This is the rear cover of a 42 mm square servo motor, over its encoder. Its rim is z = 0, counted rearward. The bracket's face lies at z -1.0, with a gasket squeezed to 1.0 mm between them.

- Contents: up to 34.2 mm in diameter, wires to z 22.7.
- Four M2.5 screws from the rear: radius 21.6, at 58.2° and every 90°.
- Four bolt heads, 5.5 mm wide, same radius, at 32° and every 90°, reach z 2.0.
- M3 screws with 6 mm washers pass along the corners, on radius 24.
- A separate lead housing, 25 mm wide, is joined on top, 21 mm above the axis. Its hollow is 21.3 mm wide at the narrowest, from z 3.5 to 22.4, and needs locating. Five wires with a 7.4 x 3.4 mm plug enter it round z 15.9.

IP65, about 80 °C, and it must not feed a fire. The end may reach z 28. Make 60,000 a year.

Glass-filled PBT of V0 grade keeps its shape when warm, and at this volume a moulding gives every boss and notch in one shot. The cover is 24.5 mm long, with 1.7 mm side walls and a 1.8 mm back. Inside and outside have 0.6° of draft, so the core leaves through the mouth.

Four feet, 1.0 mm high round the screws, set the gasket's squeeze. Notches 2.2 mm deep clear the bolt heads, and a flute of 3.1 mm radius in each corner clears the washers. Bolts and screws lie outside the inner wall, so their holes need no seals.

The screw holes taper from both ends to 2.7 mm in the middle, which gives both core pins draft. Four more such holes core out the bosses behind the bolts, which would otherwise be solid and sink.

On top, a lip of 21 x 18 mm, 0.8 mm high, locates the lead housing. Inside it a 9 mm square window passes wires and plug.

The part in FreeCAD (millimetres):

```python
"""Encoder cover."""

from math import acos, atan2, cos, degrees, hypot, radians, sin, sqrt, tan

import FreeCAD as App
import Part
from FreeCAD import Vector

FLANGE = 42
HALF = FLANGE / 2
MOUNT_R = 24
LOBE, LOBE_R, FLUTE_BLEND, FLUTE_R = 14.2, 1.2, 3, 3.1  # about each mounting hole, the flute clears an ISO 4762 M3 head on an ISO 7092 washer
BOLT_R = 21.6
TIE_ANGLE = 32
COVER_SCREW_ANGLE = 58.2
HEAD_ROOM_R = 3
S_BRACKET_BACK = 66
S_COVER_BACK = 91.5
DRAFT = 0.6
GASKET_GAP = 1
FOOT_R = 2.3
S_COVER = S_BRACKET_BACK + GASKET_GAP
COVER_L, COVER_WALL, COVER_IN_R, COVER_HOLE_D, NOTCH_L = S_COVER_BACK - S_COVER, 1.8, 19.3, 2.7, 2.2
RIDGE_FRONT_WALL = 3.5
LIP_W = 21
LIP_L = 18
WIRE_WINDOW = 9
WIRE_WINDOW_AT = 15.9


def polar(r, angle):
    return (r * cos(radians(angle)), r * sin(radians(angle)))


def ring_of(r, count, first):
    return [polar(r, first + k * 360 / count) for k in range(count)]


def slant(length, angle):
    return length * tan(radians(angle))


TIE_HOLES, COVER_HOLES = ring_of(BOLT_R, 4, TIE_ANGLE), ring_of(BOLT_R, 4, COVER_SCREW_ANGLE)
COVER_CORES = ring_of(BOLT_R, 4, 90 - COVER_SCREW_ANGLE)
MOUNT_HOLES = ring_of(MOUNT_R, 4, 45)


# An outline is a list of arcs (x, y, radius, first, last), joined by lines where they don't meet.
# The angles are those of the outward normal; a hollow arc has a negative radius.
def outline_wire(arcs, z=0, inset=0):
    def point(arc, angle):
        x, y, radius = arc[:3]
        dx, dy = polar(radius - inset, angle)
        return Vector(x + dx, y + dy, z)

    edges = []
    for k, arc in enumerate(arcs):
        first, last = arc[3:]
        end = point(arc, last)
        edges.append(Part.Arc(point(arc, first), point(arc, (first + last) / 2), end).toShape())
        following = arcs[(k + 1) % len(arcs)]
        start = point(following, following[3])
        if end.distanceToPoint(start) > 1e-6:
            edges.append(Part.LineSegment(end, start).toShape())
    return Part.Wire(edges)


def turned(arcs, turn):
    c, s = cos(radians(turn)), sin(radians(turn))
    return [(x * c - y * s, x * s + y * c, radius, first + turn, last + turn) for x, y, radius, first, last in arcs]


def all_round(quarter):
    return [arc for turn in range(0, 360, 90) for arc in turned(quarter, turn)]


def rounded_rectangle(x, y, width, height, radius):
    dx, dy = width / 2 - radius, height / 2 - radius
    return [
        (x + dx, y + dy, radius, 0, 90),
        (x - dx, y + dy, radius, 90, 180),
        (x - dx, y - dy, radius, 180, 270),
        (x + dx, y - dy, radius, 270, 360),
    ]


def extruded(arcs, length, z=0):
    return Part.Face(outline_wire(arcs, z)).extrude(Vector(0, 0, length))


def drafted(arcs, length, angle, z=0):
    """An extrusion that narrows from its foot."""
    return Part.makeLoft([outline_wire(arcs, z), outline_wire(arcs, z + length, slant(length, angle))], True, True)


def body_outline():
    """A square with a round flute in each corner, which leaves room for the mounting screws."""
    mount = MOUNT_HOLES[0][0]
    near = LOBE - FLUTE_BLEND
    far = mount + sqrt((FLUTE_R + FLUTE_BLEND) ** 2 - (mount - near) ** 2)
    angle = degrees(atan2(mount - near, mount - far))
    return all_round([
        (HALF - LOBE_R, LOBE - LOBE_R, LOBE_R, 0, 90),
        (far, near, FLUTE_BLEND, 90, angle),
        (mount, mount, -FLUTE_R, angle, 90 - angle),
        (near, far, FLUTE_BLEND, 90 - angle, 0),
        (LOBE - LOBE_R, HALF - LOBE_R, LOBE_R, 0, 90),
    ])


def corner_rooms(hole, radius):
    """The room round a hole in each of the four corners, open to the outside."""
    x, y = hole
    side = 5 * radius
    room = rounded_rectangle(x - radius + side / 2, y - radius + side / 2, side, side, radius)
    return [turned(room, turn) for turn in range(0, 360, 90)]


def head_rooms():
    return corner_rooms(TIE_HOLES[0], HEAD_ROOM_R)


def cover_feet():
    plate = extruded(body_outline(), -GASKET_GAP)
    return [plate.common(extruded(room, -GASKET_GAP)) for room in corner_rooms(COVER_HOLES[0], FOOT_R)]


def cover_room():
    blend = 0.6
    tie_r, screw_r = HEAD_ROOM_R + 1.35, FOOT_R + 1.3
    tie, screw = TIE_HOLES[0], COVER_HOLES[0]

    def swing(radius):
        """The angle at the axis between a boss and the blend from it to the round wall."""
        a = COVER_IN_R - blend
        return degrees(acos((a ** 2 + BOLT_R ** 2 - (radius + blend) ** 2) / (2 * a * BOLT_R)))

    def flat_blend(angle, radius, side):
        """The centre of the blend from a boss to the flat at 45 degrees."""
        u, v = polar(BOLT_R, angle - 45)
        flat = COVER_IN_R - 1 - blend
        v += side * sqrt((radius + blend) ** 2 - (u - flat) ** 2)
        return polar(hypot(flat, v), 45 + degrees(atan2(v, flat)))

    def heading(start, end):
        return degrees(atan2(end[1] - start[1], end[0] - start[0]))

    first = TIE_ANGLE - swing(tie_r)
    last = COVER_SCREW_ANGLE + swing(screw_r)
    p1 = polar(COVER_IN_R - blend, first)
    p2 = flat_blend(TIE_ANGLE, tie_r, 1)
    p3 = flat_blend(COVER_SCREW_ANGLE, screw_r, -1)
    p4 = polar(COVER_IN_R - blend, last)
    return all_round([
        (0, 0, COVER_IN_R, last - 90, first),
        (*p1, blend, first, heading(p1, tie)),
        (*tie, -tie_r, heading(p1, tie), heading(p2, tie)),
        (*p2, blend, heading(p2, tie), 45),
        (*p3, blend, 45, heading(p3, screw)),
        (*screw, -screw_r, heading(p3, screw), heading(p4, screw)),
        (*p4, blend, heading(p4, screw), last),
    ])


def cover_top():
    """The cover's drafted top face; its y runs toward the mouth."""
    return App.Placement(Vector(0, HALF, 0), App.Rotation(Vector(1, 0, 0), DRAFT - 90))


def wire_window(height):
    section = rounded_rectangle(0, -WIRE_WINDOW_AT, WIRE_WINDOW, WIRE_WINDOW, 1.5)
    window = drafted(section, height, -1, -COVER_WALL - 1.2)
    return window.transformed(cover_top().toMatrix())


r = COVER_HOLE_D / 2
wide = r + slant(COVER_L / 2, DRAFT)

# the drafted body, with a 0.25 chamfer round its end
chamfer = 0.25
chamfer_z = COVER_L - chamfer * cos(radians(DRAFT))
body = body_outline()
cover = Part.makeLoft([
    outline_wire(body),
    outline_wire(body, chamfer_z, slant(chamfer_z, DRAFT)),
    outline_wire(body, COVER_L, slant(COVER_L, DRAFT) + chamfer),
], True, True)

cover = cover.cut(drafted(cover_room(), COVER_L - COVER_WALL, DRAFT))
for room in head_rooms():
    cover = cover.cut(drafted(room, NOTCH_L, DRAFT))
cover = cover.multiFuse(cover_feet()).removeSplitter()

for x, y in COVER_HOLES:
    cover = cover.cut(Part.makeCylinder(wide, GASKET_GAP, Vector(x, y, -GASKET_GAP)))
for x, y in COVER_HOLES + COVER_CORES:  # four screw holes; four more core out the bosses behind the tie bolts
    cover = cover.cut(Part.makeCone(wide, r, COVER_L / 2, Vector(x, y, 0)))
    cover = cover.cut(Part.makeCone(r, wide, COVER_L / 2, Vector(x, y, COVER_L / 2)))

# the lip that locates the lead housing, and the wires' window
lip_y = -RIDGE_FRONT_WALL - 0.05 - LIP_L / 2
lip = extruded(rounded_rectangle(0, lip_y, LIP_W, LIP_L, 1.6), 1, -0.2)
lip = lip.cut(extruded(rounded_rectangle(0, lip_y, LIP_W - 2, LIP_L - 2, 0.6), 1, -0.2))
cover = cover.fuse(lip.transformed(cover_top().toMatrix())).removeSplitter()
cover = cover.cut(wire_window(5))

result = cover.removeSplitter()
Part.show(result)
```
